We need the keys for a small machine console: twenty of them, pressed by finger all day near sticky adhesives. Volume is 300 sets a year.

They sit between a circuit board and a sloping steel panel. Datum: a point on the machine's centre line, 1.2 mm up the slope beyond the panel's upper edge, x right, y up the slope, heights from the board's face.
- The board spans y -53 to -9 and carries a switch under each key, its top at 1.5 mm.
- The panel's underside is at 2.5 mm and its outer face at 4 mm. A 0.5 mm film lies on it.
- Panel and film openings are 11.1 x 10.6 mm, corners 1.3, over the switches.
- Centres: x 101.5, 119.5, 132.5, 145.5, 158.5 and 176, each at y -16.5, -30.5 and -44.5; also x 86.5 at y -23.5 and -37.5.
- The space is free from x 74.5 to 183.9 and y -55 to -5.

Keys must return by themselves and not press their switches at rest.

Twenty loose keys would need twenty springs and let glue in round each one. I make them as one silicone mat, pressed in a two-part mould, whose own webs are the springs.

The mat is 105.2 x 43 mm and 2.5 mm thick, so board and panel hold it without fasteners. Each key is 10.5 x 10 mm, which leaves 0.3 mm all round in its opening, and rises to 5.5 mm, 1 mm above the film.

Below, each key has a pocket 2 mm deep that reaches 1.5 mm past it on every side. This leaves a web 0.5 mm thick for the key to hang on. In the four columns at 13 mm pitch the 13.5 mm pockets run together, so neighbouring keys in a row share a web; 1 mm ribs still separate the rows.

A 4 mm pad under each key ends at 1.8 mm, which is 0.3 mm above the switch. The key therefore rests clear and presses on the switch's middle.

The board closes the pockets from below, so their air needs a way out. Without one, a key in a pocket of its own would squeeze about 41 of 338 mm³ of air on the 0.3 mm down to its switch, which would push back with about 2 N; if that air leaked out under the ribs, suction would then hinder the key's return. The underside therefore has a groove 2 mm wide and 0.5 mm deep along the middle of each of the seven columns, from the mat's lower edge to its upper one.

The model, in CadQuery:

```python
"""Console keys."""

import cadquery as cq

SHEET = 1.5
KEY = (10.5, 10)
KEY_WEB = (1.5, 0.5)  # wide and thick
AIR_GROOVE = (2, 0.5)  # wide and deep
KEYS = [(x, y) for x in (101.5, 119.5, 132.5, 145.5, 158.5, 176) for y in (-16.5, -30.5, -44.5)] + [(86.5, -23.5), (86.5, -37.5)]
KEY_BOARD_Z = -4  # below the slope
SWITCH_HIGH = 1.5


x = (78.5, 183.7)
y = (-52, -9)
thick = -KEY_BOARD_Z - SHEET
keys = KEYS
size = KEY
high = 1.5 - KEY_BOARD_Z
middle_y = (y[0] + y[1]) / 2

mat = (
    cq.Workplane("XY")
    .center((x[0] + x[1]) / 2, middle_y)
    .rect(x[1] - x[0], y[1] - y[0])
    .extrude(thick)
    .edges("|Z")
    .fillet(2)
)

caps = (
    cq.Workplane("XY", origin=(0, 0, thick))
    .pushPoints(keys)
    .rect(*size)
    .extrude(high - thick)
    .edges("|Z")
    .fillet(1)
)
mat = mat.union(caps)

pocket = (
    cq.Workplane("XY")
    .rect(size[0] + 2 * KEY_WEB[0], size[1] + 2 * KEY_WEB[0])
    .extrude(thick - KEY_WEB[1])
    .edges("|Z")
    .fillet(1 + KEY_WEB[0])
)
for at in keys:
    mat = mat.cut(pocket.translate((at[0], at[1], 0)))

rods = (
    cq.Workplane("XY", origin=(0, 0, SWITCH_HIGH + 0.3))
    .pushPoints(keys)
    .circle(4 / 2)
    .extrude(thick - SWITCH_HIGH - 0.3)
)
mat = mat.union(rods)

# the pockets of each column breathe through a groove
grooves = (
    cq.Workplane("XY")
    .pushPoints([(middle, middle_y) for middle in sorted({at[0] for at in keys})])
    .rect(AIR_GROOVE[0], y[1] - y[0])
    .extrude(AIR_GROOVE[1])
)

result = mat.cut(grooves)
```
